Cables climb the outside of a robot's swinging lower arm, and they must stand well clear of it. This part holds their clamp. The arm has a milled pad with two M8 threads in a line across it, 35 and 125 mm from the plane in which the clamp's foot sits. The clamp's single M8 insert lies 143 mm above the pad and 22 mm to the right of the line of threads, seen from the clamp toward them. When the arm stops hard the bundle can pull with 200 N. Two serve each robot, so the yearly number is 600; the hall is dry, with dust and an oily film.

The clamp stands high, so the prying moment decides this part: 200 N × 143 mm = 28.6 N m. On the 35 mm left beside the nearer 9 mm hole, 6 mm thick, that makes 136 MPa, well under the 235 MPa yield of S235, so I stay with 6 mm sheet, laser-cut and bent once to an 8 mm radius.

The foot runs back 146 mm to use both threads. Pulled away from its foot, the bracket tips over the end of the bend, only 21 mm from the nearer screw, which then takes about 28.6 N m / 21 mm = 1,360 N. Pulled along the cables, it tips over the foot's side edge, 22 mm from the line of threads, with at most 1,300 N on a screw. An M8 of class 8.8, tightened to some 16 kN, holds either.

The clamp is 22 mm off the line of threads. Instead of widening the whole bracket, I let the upright lean: it starts straight above the bend, slants between 30 and 121 mm, and ends straight again round the 9 mm clamp hole. It stays 44 mm wide in the blank's direction, and the total height is 165 mm. The finish is black powder.

The part in build123d (millimetres):

```python
"""Arm bracket."""

import math
from collections import namedtuple
from build123d import *

UP, DOWN, REAR, FRONT, FAR, NEAR = (0, 0, 1), (0, 0, -1), (1, 0, 0), (-1, 0, 0), (0, 1, 0), (0, -1, 0)
ORIGIN = (0, 0, 0)
PITCH = {3: 0.5, 4: 0.7, 5: 0.8, 6: 1, 8: 1.25, 10: 1.5, 12: 1.75, 16: 2, 20: 2.5, 24: 3}  # ISO 261 coarse
CLEAR = {3: 3.4, 4: 4.5, 5: 5.5, 6: 6.6, 8: 9, 10: 11, 12: 13.5, 16: 17.5, 20: 22}  # ISO 273 medium
LEAD_IN = 1
Seat = namedtuple("Seat", "name at way d depth island mouth", defaults=(0, 0))  # round pocket with its floor at "at"; mouth: height of a fit's lead-in
Flat = namedtuple("Flat", "name at way w h depth")  # faced pad
Slot = namedtuple("Slot", "name at way along length width depth")  # with round ends
Scallops = namedtuple("Scallops", "name points way at d depth")  # seats behind a flange, cut from its rim by a disc of that diameter with its centre on each point
Holes = namedtuple("Holes", "name points way d depth kind fine", defaults=("drill", None))  # kind: drill, deep, tap, ream or sink; fine: a pitch that is not the coarse one


def frame(at, way=UP, x=None):
    return Plane(origin=at, z_dir=way, x_dir=x or (FAR if abs(Vector(way).X) > 0.99 else REAR)).location


def spot(place, *point):
    return (place * Pos(*point)).position


def polar(radius, angle):
    return radius * math.cos(math.radians(angle)), radius * math.sin(math.radians(angle))


def circle(at, way, d, count, start=0):
    """Points on a bolt circle; count may be a list of angles."""
    angles = count if isinstance(count, list) else [360 * k / count for k in range(count)]
    return [spot(frame(at, way), *polar(d / 2, start + a)) for a in angles]


FLANGE_Z = 290
ZERO_D = 8
Motor = namedtuple("Motor", "square corner flange body cap_d cap pilot circle screw shaft shaft_l key hub seal socket")
SMALL = Motor(130, 165, 12, 195, 90, 50, 110, 145, 8, 22, 55, 6, 40, (40, 62, 7), 82)  # 2 kW, 130 flange
Reducer = namedtuple("Reducer", "d flange pilot rear carrier height ring case output pin zero", defaults=(None,))
WRIST = Reducer(222, 55, 170, 9, 150, 62, 73, (203, 16, 8, 11.25), [(112, 12, 10, 15)], (112, 180), (164, 90))  # axis 6
PIN_D, PIN_L, PIN_HOLE = 8, 24, 8.5  # clocking pins, ISO 2338, half their length in the reducer; the pilot does the centring
PLUG_THREAD, PLUG_PITCH = 10, 1  # screw plugs to DIN 908
TAPER_THREAD, TAPER_PITCH, TAPER_L, GREASE_WAY = 16, 1.5, 10, 14  # flush taper plugs to DIN 906, and the passage behind them
KEEPER_CIRCLE = 98
BULKHEAD_D = 20
GEAR_W = 25
GEAR_CIRCLE = 176
GEAR_SCREWS = 6
GEAR_WEB = 12
TUBE_CIRCLE = 134
TUBE_FLANGE = 8
CAP_T = 10
CAP_CIRCLE = 146
PIN_CIRCLE = 80
PIN_HEAD = 8
PIN_PITCH = 1.5
PULLER_THREAD = 20
CARTRIDGE_T = 12
CASE_6_Z = 207
MOTOR_6_Z = 145
CARRIER_6_Z = CASE_6_Z + WRIST.height
ADAPTER_R, GREASE_6_Z = 84, 32
TOOL_CIRCLE = 125
TOOL_SINK = 11
TOOL_T, TOOL_PLUG_Z = FLANGE_Z - CARRIER_6_Z, 10
BARREL_D = 240
BARREL_WALL = 10
BARREL_SCREWS = 8
END_PLATE_T = 12
END_CAP_H = 46
END_CAP_CIRCLE = 130
HEAD_L = 70
HEAD_SQUARE = 170
HEAD_ROOM_Z = 36
BUSH_D = 50
BUSH_RIM = 14
BUSH_CIRCLE = 70
BUSH_SINK = 6.5
NIPPLE_Z = -10
NIPPLE_THREAD = 6
Bracket = namedtuple("Bracket", "x0 x1 foot holes leg width skew leg_holes hole_d bend", defaults=(44, 0, None, CLEAR[8], 8))
BRACKET_T, HARD_BEND, BRACKET_SCREW = 6, 14, 8  # the two longest brackets are of S355, which needs the wider bend
CLAMP_IN = 22
BRACKETS = {"Arm bracket": Bracket(-22, 22, 146, [(0, 35), (0, 125)], 165, skew=22),
            "Loop bracket": Bracket(-34, 22, 76, [(-11, 30), (11, 30), (-22, 64), (0, 64)], 275, skew=50, bend=HARD_BEND),
            "Side bracket": Bracket(-48, 48, 52, [(-32, 32), (32, 32)], 130),
            "Cheek bracket": Bracket(-120, 22, 92, [(x, y) for x in (-105, -84) for y in (28, 78)], 145),
            "Tail bracket": Bracket(-22, 170, 54, [(112, 28), (156, 28)], 125),
            "Short bracket": Bracket(-22, 22, 44, [(-11, 30), (11, 30)], 70),
            "Deck bracket": Bracket(-22, 22, 47, [(-11, 35), (11, 35)], 55),
            "Air bracket": Bracket(-52, 52, 40, [(-30, 28), (30, 28)], 100, 104, 0, [(-34, 76, BULKHEAD_D + 0.5), (-4, 76, BULKHEAD_D + 0.5)]),
            "Wrist stay": Bracket(-16, 16, 56, [(0, 28), (0, 46)], 230, 32, -15, hole_d=CLEAR[6], bend=HARD_BEND)}
STAY_ON_BRACKET = frame((34, 0, 80), NEAR, FRONT)


def bracket_screws(name, place, z=0):
    return [spot(place, x, y, z) for x, y in BRACKETS[name].holes]


def plug_taps(points, way, depth, name="grease plugs"):
    return Holes(name, points, way, PLUG_THREAD, depth, "tap", PLUG_PITCH)


def taper_port(at, way, length=0):
    return [Holes("grease plug", [at], way, TAPER_THREAD, TAPER_L + 5, "tap", TAPER_PITCH), *[Holes("grease passage", [at], way, GREASE_WAY, length, "deep")] * bool(length)]


def pin_hole(at, way, d, angle=0, pressed=False):
    """The hole for the clocking pin that stands at that angle on the face opposite."""
    return Holes("clocking pin", circle(at, way, d, [-angle]), way, *((PIN_D, PIN_L / 2, "ream") if pressed else (PIN_HOLE, PIN_L / 2 + 1)))


def bolts(at, way, pattern):
    d, count, _, start = pattern
    return circle(at, way, d, count, start)


BUSH_Z = HEAD_L - BUSH_RIM
NIPPLE_AT = (HEAD_SQUARE / 2, 0, BUSH_Z + NIPPLE_Z)
DRILLED = {
    "Air bracket": [Holes("stay screws", bracket_screws("Wrist stay", STAY_ON_BRACKET), NEAR, 6, BRACKET_T + 2, "tap")],
    "Centre gear": [Seat("web", (0, 0, GEAR_WEB), UP, 232, GEAR_W - GEAR_WEB + 1, 140), Holes("screws", circle((0, 0, GEAR_WEB), UP, GEAR_CIRCLE, GEAR_SCREWS), UP, CLEAR[8], GEAR_WEB + 0.5, "sink")],
    "Front head": [Holes("bush screws", circle((0, 0, BUSH_Z), UP, BUSH_CIRCLE, 4, 45), UP, 6, BUSH_Z - HEAD_ROOM_Z + 2, "tap"),
                   Holes("grease nipple", [NIPPLE_AT], REAR, NIPPLE_THREAD, 8, "tap"), Holes("grease passage", [NIPPLE_AT], REAR, 5, (HEAD_SQUARE - BUSH_D) / 2 + 1, "deep")],
    "Guide bush": [Holes("counterbores", circle((0, 0, BUSH_RIM), UP, BUSH_CIRCLE, 4, 45), UP, 11, BUSH_SINK, "sink"), Holes("screws", circle((0, 0, BUSH_RIM - BUSH_SINK), UP, BUSH_CIRCLE, 4, 45), UP, CLEAR[6], BUSH_RIM - BUSH_SINK + 1),
                   *[Holes("grease hole", [(*polar(BUSH_D / 2, a), NIPPLE_Z)], (*polar(1, a), 0), 4, 5) for a in (0, 90, 180, 270)]],
    "Cable tube": [Holes("screws", circle((0, 0, -TUBE_FLANGE), DOWN, TUBE_CIRCLE, 4, 45), DOWN, CLEAR[6], TUBE_FLANGE + 1)],
    "End plate": [Holes("screws", circle((0, 0, END_PLATE_T), UP, BARREL_D - BARREL_WALL, BARREL_SCREWS, 22.5), UP, CLEAR[5], END_PLATE_T + 0.5),
                  Holes("cap screws", circle((0, 0, END_PLATE_T), UP, END_CAP_CIRCLE, 6), UP, 6, END_PLATE_T + 5, "tap")],
    "End cap": [Holes("screws", circle((0, 0, CAP_T), UP, END_CAP_CIRCLE, 6), UP, CLEAR[6], CAP_T + 1),
                plug_taps([(0, 0, END_CAP_H)], UP, 19, "jack screw")],
    "Rod pin": [Holes("screws", circle((0, 0, PIN_HEAD), UP, PIN_CIRCLE, 4), UP, CLEAR[8], PIN_HEAD + 1), Holes("puller thread", [(0, 0, PIN_HEAD)], UP, PULLER_THREAD, 18, "tap", PIN_PITCH)],
    "Trunnion cap": [Holes("screws", circle((0, 0, CAP_T), UP, CAP_CIRCLE, 4), UP, CLEAR[8], CAP_T + 1)],
    "Bearing cartridge": [Holes("screws", circle((0, 0, CARTRIDGE_T), UP, KEEPER_CIRCLE, 4), UP, CLEAR[6], CARTRIDGE_T + 1)],
    "Motor adapter": [Holes("reducer screws", bolts((0, 0, CASE_6_Z - MOTOR_6_Z), UP, WRIST.case), UP, CLEAR[8], 7), Holes("motor screws", circle(ORIGIN, DOWN, SMALL.circle, 4, 45), DOWN, 8, 17, "tap"),
                      pin_hole((0, 0, CASE_6_Z - MOTOR_6_Z), UP, WRIST.case[0]), *taper_port((-ADAPTER_R, 0, GREASE_6_Z), FRONT, ADAPTER_R - 20)],
    "Tool flange": [Holes("counterbores", bolts((0, 0, TOOL_T), UP, WRIST.output[0]), UP, 17, TOOL_SINK, "sink"), Holes("carrier screws", bolts((0, 0, TOOL_T - TOOL_SINK), UP, WRIST.output[0]), UP, CLEAR[10], TOOL_T - TOOL_SINK + 1),
                    Holes("tool screws", circle((0, 0, TOOL_T), UP, TOOL_CIRCLE, 6, 30), UP, 10, 13, "tap"), Holes("tool dowel", [(TOOL_CIRCLE / 2, 0, TOOL_T)], UP, 10, 12, "ream"),
                    Holes("plug face", [(0, 0, TOOL_PLUG_Z + 3)], UP, 17, 3, "sink"), Seat("mastering notch", (*polar(WRIST.zero[0] / 2, WRIST.zero[1]), -5.5), UP, ZERO_D, TOOL_T + 6),
                    plug_taps([(0, 0, TOOL_PLUG_Z)], UP, TOOL_PLUG_Z + 2), pin_hole(ORIGIN, DOWN, *WRIST.pin)]}


def chamfered(corners):
    """The corners with each chamfer written out as two."""
    out = []
    for k, c in enumerate(corners):
        if len(c) > 2 and c[2] < 0:
            for other in (corners[k - 1], corners[(k + 1) % len(corners)]):
                share = -c[2] / math.dist(c[:2], other[:2])
                out.append((c[0] + (other[0] - c[0]) * share, c[1] + (other[1] - c[1]) * share))
        else:
            out.append(c)
    return out


def outline(corners):
    corners = chamfered(corners)
    if sum(a[0] * b[1] - a[1] * b[0] for a, b in zip(corners, corners[1:] + corners[:1])) < 0:
        corners = corners[::-1]
    bends = []
    for k, c in enumerate(corners):
        here = Vector(*c[:2])
        back, on = ((Vector(*other[:2]) - here).normalized() for other in (corners[k - 1], corners[(k + 1) % len(corners)]))
        half = math.radians(back.get_angle(on)) / 2
        bends.append([here + back * (c[2] / math.tan(half)), here + (back + on).normalized() * (c[2] / math.sin(half) - c[2]), here + on * (c[2] / math.tan(half))] if len(c) > 2 else [here])
    with BuildSketch() as sketch:
        with BuildLine():
            for k, bend in enumerate(bends):
                assert (bend[0] - bends[k - 1][-1]).dot(Vector(*corners[k][:2]) - Vector(*corners[k - 1][:2])) > 0, f"radii overlap at {corners[k]}"
                Line(bends[k - 1][-1], bend[0])
                if len(bend) > 1:
                    ThreePointArc(*bend)
        make_face()
    return sketch.sketch


def oblong(x0, x1, y0, y1, radius):
    return outline([(x0, y0, radius), (x1, y0, radius), (x1, y1, radius), (x0, y1, radius)])


def turned(profile, at=ORIGIN, way=UP):
    with BuildPart() as body:
        revolve(Plane.XZ * outline(profile), Axis.Z)
    return frame(at, way) * body.part


def rod(d, z0, z1, at=ORIGIN, way=UP, bore=0):
    return turned([(bore / 2, z0), (d / 2, z0), (d / 2, z1), (bore / 2, z1)], at, way)


def prism(sketch, at, way, length):
    with BuildPart() as body:
        extrude(sketch, amount=length, dir=UP)
    return frame(at, way) * body.part


def pilot_hole(cut):
    """Diameter and depth of the drill that makes or prepares a hole."""
    if cut.kind == "tap":
        pitch = cut.fine or PITCH[cut.d]
        return {8: 6.8, 12: 10.2}.get(cut.d, cut.d - pitch), cut.depth + 2.5 * pitch
    return (round(cut.d - 0.3, 1), cut.depth + 2) if cut.kind == "ream" else (cut.d, cut.depth)


def slot_mouth(cut):
    with BuildSketch(Plane(frame(cut.at, cut.way, cut.along))) as mouth:
        SlotOverall(cut.length, cut.width)
    return mouth.sketch


def removed(cut):
    """The solids that a machined feature takes away."""
    if isinstance(cut, Slot):
        return [Solid.extrude(slot_mouth(cut).face(), Vector(cut.way) * -cut.depth)]
    if isinstance(cut, Scallops):
        return [rod(cut.d, -cut.depth, 0, p, cut.way) for p in cut.points]
    if isinstance(cut, Flat):
        return [prism(oblong(-cut.w / 2, cut.w / 2, -cut.h / 2, cut.h / 2, 20), cut.at, cut.way, cut.depth)]
    if isinstance(cut, Seat):
        r, ri = cut.d / 2, cut.island / 2
        outer = [(r, cut.mouth - LEAD_IN), (r + LEAD_IN, cut.mouth), (r + LEAD_IN, cut.depth)] if cut.mouth and not ri else [(r, cut.depth)]
        inner = [(ri - LEAD_IN, cut.depth), (ri - LEAD_IN, cut.mouth), (ri, cut.mouth - LEAD_IN)] if cut.mouth and ri else [(ri, cut.depth)]
        return [turned([(ri, 0), (r, 0), *outer, *inner], cut.at, cut.way)]
    d, depth = pilot_hole(cut)
    tip = 0 if cut.kind == "sink" else d / 2 * math.tan(math.radians(31 if cut.kind == "deep" else 20))
    step = [(d / 2, -cut.depth), (cut.d / 2, -cut.depth)] if d != cut.d else []
    hole = turned([(0, -depth - tip), (d / 2, -depth), *step, (cut.d / 2, 0.5), (0, 0.5)])
    return [frame(p, cut.way) * hole for p in cut.points]


def machine(cuts):
    if cuts:
        add([solid for cut in cuts for solid in removed(cut)], mode=Mode.SUBTRACT)


def leg_holes(b):
    return b.leg_holes or [(b.skew, b.leg - CLAMP_IN, CLEAR[BRACKET_SCREW])]


def bracket_flats(b):
    """The corners of foot (x, y) and leg (x, z), each from the end of the bend on."""
    half, start, top = b.width / 2, BRACKET_T + b.bend, b.leg - 2 * CLAMP_IN
    right, left = [(half, start + 2), (b.x1, start + 2, 4)] if b.x1 > half else [], [(b.x0, start + 2, 4), (-half, start + 2)] if b.x0 < -half else []
    foot = [(half, start), *right, (b.x1, b.foot, 8), (b.x0, b.foot, 8), *left, (-half, start)]
    side = lambda x: [(x, start), *([(x, 30), (x + b.skew, top)] if b.skew else []), (x + b.skew, b.leg, 8)]
    return foot, side(-half) + side(half)[::-1]


name = "Arm bracket"

b = BRACKETS[name]
start, (foot, leg) = BRACKET_T + b.bend, bracket_flats(b)
with BuildPart() as angle:
    extrude(outline(foot), amount=BRACKET_T, dir=UP)
    with BuildSketch(Plane.YZ):
        with Locations((start, start)):
            Circle(start)
            Circle(b.bend, mode=Mode.SUBTRACT)
        Rectangle(start, start, align=Align.MIN, mode=Mode.INTERSECT)
    extrude(amount=b.width / 2, both=True)
    extrude(Plane.XZ * outline(leg), amount=BRACKET_T, dir=FAR)
    add([rod(b.hole_d, -1, BRACKET_T + 1, (x, y, 0)) for x, y in b.holes] + [rod(d, -1, BRACKET_T + 1, (x, 0, z), FAR) for x, z, d in leg_holes(b)], mode=Mode.SUBTRACT)
    machine(DRILLED.get(name, []))

result = angle.part
```
